- Sits between the two ball bearings of a propeller motor and sets the distance between their inner rings.
- Datum: the lower bearing's upper face, z upward. The upper bearing's lower face is at z = 16.
- Inner rings: bore 10 mm, 13.8 mm outside. Nothing may touch the outer rings or seals.
- Shaft: 10 mm, with a 0.5 mm chamfer at its lower end. It is pushed in from above, last, when the spacer can no longer be reached.
- Housing: aluminium, bore 19 mm from z = 0 to 14.4. A wave spring with a 17.5 mm bore lies above that.
- Length error alters the bearing preload of 48 N by 40 N per mm.
- Clamping force along the shaft: up to 3 kN. Speed: 6,000 rpm.
- 400 a year.

The spacer must carry the clamp between the inner rings and wait on centre for a shaft that it cannot see.

Its ends are 13 mm across, inside the 13.8 mm rings, so they stay off the seals. With a 10.2 mm bore the section is 51 mm², and 3 kN gives 59 MPa, which 6061 bears easily. Aluminium also grows with the housing when the motor warms, so the preload holds.

A collar in the middle, 18.4 mm across and 3 mm high, keeps the sleeve within 0.3 mm of centre in the 19 mm bore, so the shaft's chamfered end finds its way. It stays clear of both bearings and of the spring.

It is turned from bar. The length of 16 mm is the size to hold: 0.1 mm of error moves the preload by 4 N. It is left bare, so no coating adds to that length.

The model, in build123d:

```python
"""Bearing spacer."""

from build123d import *

BEARING_W = 6
BASE_Z = 6
STATOR_Z = 19
STATOR_H = 15
STATOR_TOP = STATOR_Z + STATOR_H
RING_SEAT_D = 13  # what bears on a bearing's inner ring
SPACER_BORE, SPACER_COLLAR_D, SPACER_COLLAR_H = 10.2, 18.4, 3  # between the inner rings; its collar centres it until the shaft is in
LOW = (Align.CENTER, Align.CENTER, Align.MIN)
BASE_H = STATOR_TOP - BASE_Z
BEARING_SPACER_L = BASE_H - 2 * BEARING_W

with BuildPart() as spacer:
    Cylinder(RING_SEAT_D / 2, BEARING_SPACER_L, align=LOW)
    with Locations((0, 0, BEARING_SPACER_L / 2)):
        Cylinder(SPACER_COLLAR_D / 2, SPACER_COLLAR_H)
    Hole(SPACER_BORE / 2)

result = spacer.part
```
